- Closes the opening in an armoured side wall through which a wheel's axle is fitted, and carries the axle's outer bearing.
- Datum: axle centre; x toward the hull's end, y up. The wall ends at x 285 and y -110.
- The opening lies within x -143 to 230, y -97 to 118.
- Bearing: 90 mm spigot, 8 long, and four M12 bolts on a 110 circle at 45 degrees. A seal carrier outside needs about 3 mm of that spigot to centre on.
- M10 nuts in the wall at (183, -78), (183, 138), (253, 30), (-125, -78), (-125, 138); 10 mm dowels at (-65, 138), (135, 138).
- Load: 8.7 kN upward at the bearing on a hard bump.
- Protection equal to the wall's 5 mm, 450 HB steel.
- Left and right corners; 200 a year.

This plate is part of the armour, so it gets the wall's own material: 5 mm wear steel, 450 HB. I keep it flat, with plain through holes and no threads, and laser cut it.

It measures 450 x 270, flush with the hull's end and underside, and overlaps the opening all round. The 90.3 bore takes the bearing's spigot, of which 3 mm stands out beyond the plate to centre the seal carrier.

The two dowels set its position, in 10.3 holes. An 8.7 kN bump puts about 5.9 kN on the nearer one, or 117 MPa on 10 x 5 mm of plate, which is little for this steel. Five M10 bolts in 11 mm holes clamp it.

Both faces have the same 0.5 chamfer round the outline, so the plate can be turned over and one part serves every corner. Bore and dowel holes stay bare.

CAD program (build123d, mm):

```python
"""Axle plate. Origin on the axle; +X toward the hull's end."""

import math
from build123d import *

HALF_L = 680
BELLY_Z = 190
DECK_Z = 460
ARMOUR_T = 5
EDGE_BREAK = 0.5  # chamfer round the outline, on both faces
CLEAR = {3: 3.4, 4: 4.5, 5: 5.5, 6: 6.6, 8: 9, 10: 11, 12: 13.5}  # ISO 273 clearance holes
AXLE_Y = 395
AXLE_Z = 300
PLATE_T = ARMOUR_T  # as thick as the wall
PLATE_FROM = 230
PLATE_BOLTS = [(578, 222), (578, 438), (648, 330), (270, 222), (270, 438)]
DOWEL_D = 10
DOWELS = [(330, 438), (530, 438)]
UCF_PCD = 110
UCF_SPIGOT = 90
PILOT_PLAY = 0.3  # of a spigot or dowel in a laser-cut hole


def polar(r, angle):
    return r * math.cos(math.radians(angle)), r * math.sin(math.radians(angle))


def circle_of(pcd, count, start=45):
    return [polar(pcd / 2, start + 360 * k / count) for k in range(count)]


def about(centre, points):
    return [(centre[0] + x, centre[1] + y) for x, y in points]


def cut_circles(points, d):
    """Round holes in the open sketch."""
    with Locations(*points):
        Circle(d / 2, mode=Mode.SUBTRACT)


def break_outline(plate):
    """Chamfers the outline of a flat piece on both faces."""
    faces = plate.faces().filter_by(Axis.Z)
    chamfer([edge for face in faces for edge in face.outer_wire().edges()], EDGE_BREAK)


UCF_BOLTS = circle_of(UCF_PCD, 4)

with BuildPart() as plate:
    with BuildSketch():
        with Locations(((PLATE_FROM + HALF_L) / 2 - AXLE_Y, (BELLY_Z + DECK_Z) / 2 - AXLE_Z)):
            RectangleRounded(HALF_L - PLATE_FROM, DECK_Z - BELLY_Z, 8)
        cut_circles([(0, 0)], UCF_SPIGOT + PILOT_PLAY)
        cut_circles(UCF_BOLTS, CLEAR[12])
        cut_circles(about((-AXLE_Y, -AXLE_Z), PLATE_BOLTS), CLEAR[10])
        cut_circles(about((-AXLE_Y, -AXLE_Z), DOWELS), DOWEL_D + PILOT_PLAY)
    extrude(amount=PLATE_T)
    break_outline(plate)

result = plate.part
```
